A wire feeder rides on the elbow of a welding robot, and the wire's conduit reaches it from behind. This part carries both and also roofs the elbow's motor room.

Origin: front edge of the elbow's flat top; x backward, y left, mm.
- Elbow top: 150 long, y −72 to 92; open from x 24 to 150 and y −58 to 78; M6 threads at x 20 and 115, y −65 and 85
- Feeder: held from below by four insulating bushes with 9 mm shanks, at x 38 and 94, y −32 and 16
- Conduit clamps: M6 screws from above at x 214, 252 and 290, y −52 and 6; no room for nuts
- The conduit must not rub on a cut edge at the rear
- Load: 200 N anywhere, also at x 330
- 600 a year

The elbow supports only the first 150 mm; the conduit's clamps hang out behind. A 4 mm steel plate, cut by laser, does both jobs. It lies flat on the elbow and closes the opening.

Without nuts, the clamps' M6 threads must be in the plate: 4 mm gives four turns in steel, enough for a clamp.

With 200 N at x 330 the lever to the elbow's rear edge is 180 mm. The plate is 208 wide there: 36,000 / (208 × 4² / 6) = 65 MPa. Behind, it tapers to 90 wide, where the stress is about the same, so the taper saves weight without making a weak place.

The rear end is bent down by 44 mm with an 8 mm outside radius. The conduit runs over a round edge.

The feeder's holes are 9.4 mm, so the bushes slip in and keep the screws off the steel. The clamps' threads are tapped in a jig.

CAD program (OpenSCAD, mm):

```openscad
// Feeder bracket. The origin is the brief's, but x runs forward here, so the brief's x values are negative; z is up from the elbow's top.

$fn = 96;
eps = 0.01;

function corners(u, v, centre = [0, 0]) =
    [for (s = [[-1, -1], [1, -1], [1, 1], [-1, 1]]) centre + [s[0] * u, s[1] * v]];

function unit(v) = v / norm(v);

// The arc of radius r that rounds the corner b between a and c.
function bend(a, b, c, r) =
    let (
        u = unit(a - b),
        v = unit(c - b),
        half = acos(u * v) / 2,
        centre = b + unit(u + v) * r / sin(half),
        start = b + u * r / tan(half) - centre,
        sweep = -sign(cross(u, v)) * (180 - 2 * half),
        n = ceil($fn * abs(sweep) / 360)
    )
    [for (i = [0:n])
        let (t = sweep * i / n)
        centre + [start[0] * cos(t) - start[1] * sin(t), start[0] * sin(t) + start[1] * cos(t)]];

// A closed outline through corners [u, v] or [u, v, radius].
module rounded(points) {
    n = len(points);
    xy = [for (p = points) [p[0], p[1]]];
    polygon([
        for (i = [0:n - 1])
            each len(points[i]) > 2
                ? bend(xy[(i + n - 1) % n], xy[i], xy[(i + 1) % n], points[i][2])
                : [xy[i]]
    ]);
}

module rods(start, end, d, places) {
    for (p = places)
        translate([p[0], p[1], start - eps])
            cylinder(d = d, h = end - start + 2 * eps);
}

M6 = 6;
M6_CLEAR = 6.6;

BRACKET_SCREWS = [for (x = [-115, -20], y = [-65, 85]) [x, y]];
BRACKET_T = 4;
BRACKET_R = 4;
BRACKET_END = -330;
BRACKET_LIP = 44;
BRACKET = [
    [-2, -72, 4], [-2, 92, 4], [-170, 92, 20], [-262, 22, 20],
    [BRACKET_END, 22], [BRACKET_END, -68],
    [-262, -68, 20], [-168, -116, 8], [-100, -116, 8], [-60, -72, 10]
];
FEEDER_SCREWS = corners(28, 24, [-66, -8]);
BUSH_D = 9;
CONDUIT_THREADS = [for (x = [-290, -252, -214], y = [-52, 6]) [x, y]];  // for the clamps of the wire conduit

outer = BRACKET_R + BRACKET_T;

module lip() {
    translate([0, 22, 0])
        rotate([90, 0, 0])
            linear_extrude(22 + 68)
                rounded([
                    [BRACKET_END + eps, 0],
                    [BRACKET_END + eps, BRACKET_T],
                    [BRACKET_END - outer, BRACKET_T, outer],
                    [BRACKET_END - outer, -BRACKET_LIP],
                    [BRACKET_END - BRACKET_R, -BRACKET_LIP],
                    [BRACKET_END - BRACKET_R, 0, BRACKET_R]
                ]);
}

module bracket() {
    difference() {
        union() {
            linear_extrude(BRACKET_T) rounded(BRACKET);
            lip();
        }
        rods(0, BRACKET_T, M6_CLEAR, BRACKET_SCREWS);
        rods(0, BRACKET_T, M6, CONDUIT_THREADS);
        rods(0, BRACKET_T, BUSH_D + 0.4, FEEDER_SCREWS);
    }
}

bracket();
```
